To close a canner, each hand pushes sideways on one of two grips with up to 100 N, about 45 mm out from the lid's skirt, which is at 121 °C. Take as datum the point where the fixing axis leaves the skirt, a vertical cylinder of 172 mm radius: the flat ledge on top lies 10 mm above it, joined by a 6 mm radius, and an M4 countersunk screw comes out from inside and ends 22 mm from the skirt, to take a lock nut 7 mm across flats and 4.2 mm high. Another handle passes below, so nothing may hang more than 15 mm under the axis or reach 80 mm from the skirt; the yearly need is 200,000.

The push tries to swing the grip round its single screw, so the contact with the lid has to be wide. The back is a saddle that follows the skirt and laps 5 mm over its rounded upper corner. At the screw's height it is about 49 mm wide, and the screw's pull is 100 × 45 / 24.5 = 184 N, little for an M4.

Phenolic stands the heat of the skirt, and compression moulding suits the thick shape.

- **Nut:** it sits in a hexagonal pocket whose floor is 16 mm from the skirt, so it cannot turn and the screw passes right through it. A round recess from the tip lets it in.
- **Grip:** 58 mm wide and reaching 57.5 mm, with a shallow hollow on top for the thumb.
- **Underside:** two drafted pockets, 18 mm deep, thin the walls beside the screw.

The mould parts at the widest line, with one slide for the saddle and one for the recess.

The model, in FreeCAD:

```python
"""Lid handle."""

import FreeCAD as App
import Part
from FreeCAD import Vector
from math import cos, pi, radians, sin, sqrt, tan

SHEET = 4
LID_R = 172
LEDGE_H = 20.5
EDGE_R = 6
LID_SCREW_Z = 10.5
RECESS_D, CORNER_R, SOFT_R, GRIP_START, GRIP_END = 10.5, 4, 1, -10, 80
LID_GRIP = [(-10.5, 20.5, 17.5, 47, 2.5), (8.5, 28, 29, 51.5, 6), (19, 25.5, 26, 48, 5.5)]
LID_GRIP_TOP, RIDGE_R, SADDLE_ARC = [(-2.5, 17), (14.5, 17.5), (38, 12), (62, 11.5)], 8, 80
PANEL_X, PANEL, PANEL_DEEP = 15.5, (23.5, 26.5, 46.5, 6), 0.4
BAND_X, BAND_R, BAND_W = 45, 60, 2.5
LID_SCREW_HOLE = 4.5
NUT_X = 16
NUT_AF = 7
NUT_DEEP = 6
SOCKET_PLAY = 0.3
DRAFT, PIN_DRAFT = 1, 0.6
POCKET_X, POCKET_PITCH, POCKET, POCKET_DEEP = 24, 24, (38, 7, 2), 18

X_AXIS, Z_AXIS = Vector(1, 0, 0), Vector(0, 0, 1)


def rounding(start, corner, middle, end, r):
    """Three points of the fillet between a line and the arc after it, material on the right."""
    circle = Part.Circle(corner, middle, end)
    centre, radius = circle.Center, circle.Radius
    along = (corner - start).normalize()
    inward = Vector(along.y, -along.x, 0)
    # a hollow arc has its centre outside the material
    hollow = (centre - corner).dot(inward) < 0
    span = radius + r if hollow else radius - r

    offset = corner + inward * r - centre
    b = offset.dot(along)
    root = sqrt(b * b - offset.dot(offset) + span * span)
    fillet_centre = centre + offset + along * min(-b - root, -b + root, key=abs)

    on_line = fillet_centre - inward * r
    on_arc = centre + (fillet_centre - centre) * (radius / span)
    halfway = (on_line + on_arc - fillet_centre * 2).normalize()
    return on_line, fillet_centre + halfway * r, on_arc


def plan(root, tip, reach, bulge, start):
    """A handle's outline from above: straight flanks and an arched end."""
    back = root + (tip - root) * start / reach
    end = Vector(reach + bulge, 0, 0)
    left = [Vector(start, back, 0)]
    left += rounding(left[0], Vector(reach, tip, 0), end, Vector(reach, -tip, 0), CORNER_R)
    right = [Vector(p.x, -p.y, 0) for p in left]
    curves = [
        Part.LineSegment(left[0], left[1]),
        Part.Arc(left[1], left[2], left[3]),
        Part.Arc(left[3], end, right[3]),
        Part.Arc(right[3], right[2], right[1]),
        Part.LineSegment(right[1], right[0]),
        Part.LineSegment(right[0], left[0]),
    ]
    return Part.Wire([c.toShape() for c in curves])


def grip(rows, start=GRIP_START):
    """A block through the outlines of the rows, creased at each."""
    outlines = [plan(*sizes, start).translated(Vector(0, 0, z)) for z, *sizes in rows]
    return Part.makeLoft(outlines, True, True)


def core_pin(d, x0, x1):
    """A drafted hole on a handle's screw axis, d across at x0."""
    mouth = d / 2 + abs(x1 - x0) * tan(radians(PIN_DRAFT))
    return Part.makeCone(d / 2, mouth, abs(x1 - x0), Vector(x0, 0, 0), Vector(x1 - x0, 0, 0))


def lid_handle_body():
    ledge = LEDGE_H - LID_SCREW_Z
    inner, ridge, hollow, outer = [Vector(x, y, 0) for x, y in LID_GRIP_TOP]
    # saddle, ridge and thumb hollow run round the lid's axis
    saddle = Part.ArcOfCircle(
        Part.Circle(Vector(-EDGE_R, ledge - EDGE_R, 0), Z_AXIS, EDGE_R), 0, radians(SADDLE_ARC)
    )
    ridge_start, ridge_top, ridge_end = rounding(inner, ridge, hollow, outer, RIDGE_R)
    outer_foot = Vector(outer.x, -LEDGE_H, 0)
    inner_foot = Vector(0, -LEDGE_H, 0)
    curves = [
        Part.LineSegment(outer, outer_foot),
        Part.LineSegment(outer_foot, inner_foot),
        Part.LineSegment(inner_foot, saddle.StartPoint),
        saddle,
        Part.LineSegment(saddle.EndPoint, inner),
        Part.LineSegment(inner, ridge_start),
        Part.Arc(ridge_start, ridge_top, ridge_end),
        Part.Arc(ridge_end, hollow, outer),
    ]
    section = Part.Face(Part.Wire([c.toShape() for c in curves]))
    section = section.rotated(Vector(0, 0, 0), X_AXIS, 90)
    lid_axis = Vector(-LID_R, 0, 0)
    side_view = section.revolve(lid_axis, Z_AXIS, 360).rotated(lid_axis, Z_AXIS, 180)

    # sunk, and crossed by a smooth band
    lid = Part.makeCylinder(LID_R + PANEL_X, ledge, Vector(-LID_R, 0, ledge))
    lid = lid.rotated(lid_axis, Z_AXIS, 180)
    band_centre = Vector(BAND_X - BAND_R, 0, ledge)
    band = Part.makeCylinder(BAND_R + BAND_W / 2, ledge, band_centre).cut(
        Part.makeCylinder(BAND_R - BAND_W / 2, ledge, band_centre)
    )
    band = band.rotated(band_centre, Z_AXIS, 180)
    panel = (
        Part.Face(plan(*PANEL, 0).translated(Vector(0, 0, ledge)))
        .extrude(Vector(0, 0, ledge))
        .cut(lid)
        .cut(band)
        .cut(side_view.translated(Vector(0, 0, -PANEL_DEEP)))
    )

    length, width, corner = POCKET
    x, y = length / 2 - corner, width / 2 - corner
    core = Part.makePolygon(
        [Vector(-x, -y, 0), Vector(x, -y, 0), Vector(x, y, 0), Vector(-x, y, 0), Vector(-x, -y, 0)]
    )
    mouth = core.makeOffset2D(corner).Wires[0]
    floor = core.makeOffset2D(corner - POCKET_DEEP * tan(radians(DRAFT))).Wires[0]
    pocket = Part.makeLoft([mouth, floor.translated(Vector(0, 0, POCKET_DEEP))], True, True)
    pockets = [
        pocket.translated(Vector(POCKET_X, side * POCKET_PITCH / 2, -LID_SCREW_Z))
        for side in (-1, 1)
    ]

    handle = grip(LID_GRIP)
    bottom = [
        e
        for e in handle.Edges
        if e.CenterOfMass.z < LID_GRIP[0][0] + 0.01 and e.CenterOfMass.x > GRIP_START + 0.01
    ]
    handle = handle.makeFillet(2 * SOFT_R, bottom)
    handle = handle.common(side_view)
    # the top's rim at the arched end, above the grip's crease
    upper = [e for e in handle.Edges if e.CenterOfMass.z > LID_GRIP[1][0] + SOFT_R]
    rim = max(upper, key=lambda e: e.CenterOfMass.x)
    handle = handle.makeFillet(SOFT_R, [rim])
    return handle.cut(panel).cut(pockets[0]).cut(pockets[1])


def hexagon(x, flats):
    """A hexagon across a handle's screw axis."""
    r = flats / cos(radians(30)) / 2
    corners = [Vector(x, r * cos(i * pi / 3), r * sin(i * pi / 3)) for i in range(6)]
    return Part.makePolygon(corners + corners[:1])


def lid_handle_cores():
    """The screw's hole from the saddle, and the end recess with its nut pocket."""
    flats = NUT_AF + SOCKET_PLAY
    mouth = flats + 2 * NUT_DEEP * tan(radians(DRAFT))
    pocket = Part.makeLoft([hexagon(NUT_X, flats), hexagon(NUT_X + NUT_DEEP, mouth)], True, True)
    recess = core_pin(RECESS_D, NUT_X + NUT_DEEP, GRIP_END).fuse(pocket)
    return core_pin(LID_SCREW_HOLE, NUT_X, -SHEET), recess


screw_hole, recess = lid_handle_cores()
result = lid_handle_body().cut(screw_hole).cut(recess)
Part.show(result)
```
